- Pushes two facing lobes of a climbing cam open against the crack's walls, and returns the trigger.
- Sits round a 12 mm spacer, in a gap 7.1 mm wide between the lobes.
- Each lobe has a 2.5 mm pin standing 4.5 mm into the gap. Seen from the outer lobe, with the lobes open, both pins are 9.25 mm below the axis: the outer lobe's 7.5 mm to the right, the inner lobe's 7.5 mm to the left.
- From there the outer pin turns 115° anticlockwise about the axis and the inner pin 115° clockwise.
- Stop lugs fill the middle of the gap from 10.5 mm below the axis, 4.5 mm to each side at their top.
- Torque: at least 8 Nmm with the lobes open, at most 65 Nmm fully turned.
- 10,000 cycles, wet and salty.
- 1,500 a year of this hand.

The pins turn 230° relative to each other, which suits a torsion coil. Stainless 301 spring wire is coiled and hooked on a wire bender, then stress-relieved.

- **Hand:** right-handed, so that the lobes wind it tighter and its bending stress stays in the favourable direction.
- **Wire and turns:** 0.8 mm wire, 7 turns at 15.2 mm mean diameter once on the pins, gives 0.2 Nmm per degree. Fitted with 50° of wind it holds 10 Nmm; at 280° it reaches 56 Nmm and about 1,110 MPa. The life still needs a test. Coiled to the shape that it has on the pins, the spring would give no torque with the lobes open, where 8 Nmm is needed. So it is coiled with 50° less, which is 6.86 turns at 15.5 mm mean diameter. At fitting, the outer lobe picks up its hook and is turned 50° anticlockwise.
- **Room:** fully wound, the coil's bore shrinks to about 13 mm and still clears the 12 mm spacer. The coil is 7.0 mm long in the 7.1 mm gap. Legs that kept the coil's slope would make the spring 7.3 mm over its hooks, 0.2 mm too much. So both legs are bent square to the axis where they leave the coil, which keeps the hooks within the coil's 7.0 mm.
- **Ends:** straight legs, 7.5 mm long, run off at a tangent to hooks with a 2.9 mm inside width, which drop over the pins. Their tails are 1.6 mm, short enough to miss the lugs.

CAD program (CadQuery, mm):

```python
"""Right spring, drawn as coiled: its outer leg stands 50 degrees short of its pin.

The coil's axis is Z, with +Z toward the outer lobe; +X points down.
"""

import cadquery as cq

wire_d = 0.8
fitted_r, fitted_coils, fitted_pitch = 7.6, 7, 0.88  # on the pins, lobes open
preload = 50
coils = fitted_coils - preload / 360
coil_r = fitted_r * fitted_coils / coils  # the same wire in fewer turns
coil_pitch = fitted_pitch * fitted_coils / coils
leg_l, hook_r, hook_tail = 7.5, 1.85, 1.6
bend_l = 1  # the start of each leg, bent from the coil's slope to square


def hook_points(start, direction):
    """Leg start, leg end, hook middle, hook end and tail end."""
    square = cq.Vector(direction.x, direction.y, 0).normalized()
    out = cq.Vector(start.x, start.y, 0).normalized()
    leg_start = start + (direction + square) * (bend_l / 2)
    leg_end = leg_start + square * (leg_l - bend_l)
    hook_mid = leg_end + out * hook_r + square * hook_r
    hook_end = leg_end + out * (2 * hook_r)
    return leg_start, leg_end, hook_mid, hook_end, hook_end - square * hook_tail


def spring_path():
    height = coils * coil_pitch
    coil = cq.Wire.makeHelix(
        coil_pitch, height, coil_r, center=cq.Vector(0, 0, -height / 2)
    ).Edges()[0]
    a0, b0, c0, d0, e0 = hook_points(coil.positionAt(0), coil.tangentAt(0) * -1)
    a1, b1, c1, d1, e1 = hook_points(coil.positionAt(1), coil.tangentAt(1))
    return cq.Wire.assembleEdges(
        [
            cq.Edge.makeLine(e0, d0),
            cq.Edge.makeThreePointArc(d0, c0, b0),
            cq.Edge.makeLine(b0, a0),
            cq.Edge.makeTangentArc(a0, a0 - b0, coil.positionAt(0)),
            coil,
            cq.Edge.makeTangentArc(coil.positionAt(1), coil.tangentAt(1), a1),
            cq.Edge.makeLine(a1, b1),
            cq.Edge.makeThreePointArc(b1, c1, d1),
            cq.Edge.makeLine(d1, e1),
        ]
    )


path = spring_path()
spring = (
    cq.Workplane(cq.Plane(origin=path.positionAt(0), normal=path.tangentAt(0)))
    .circle(wire_d / 2)
    .sweep(cq.Workplane(obj=path), transition="transformed")
)

result = spring
```
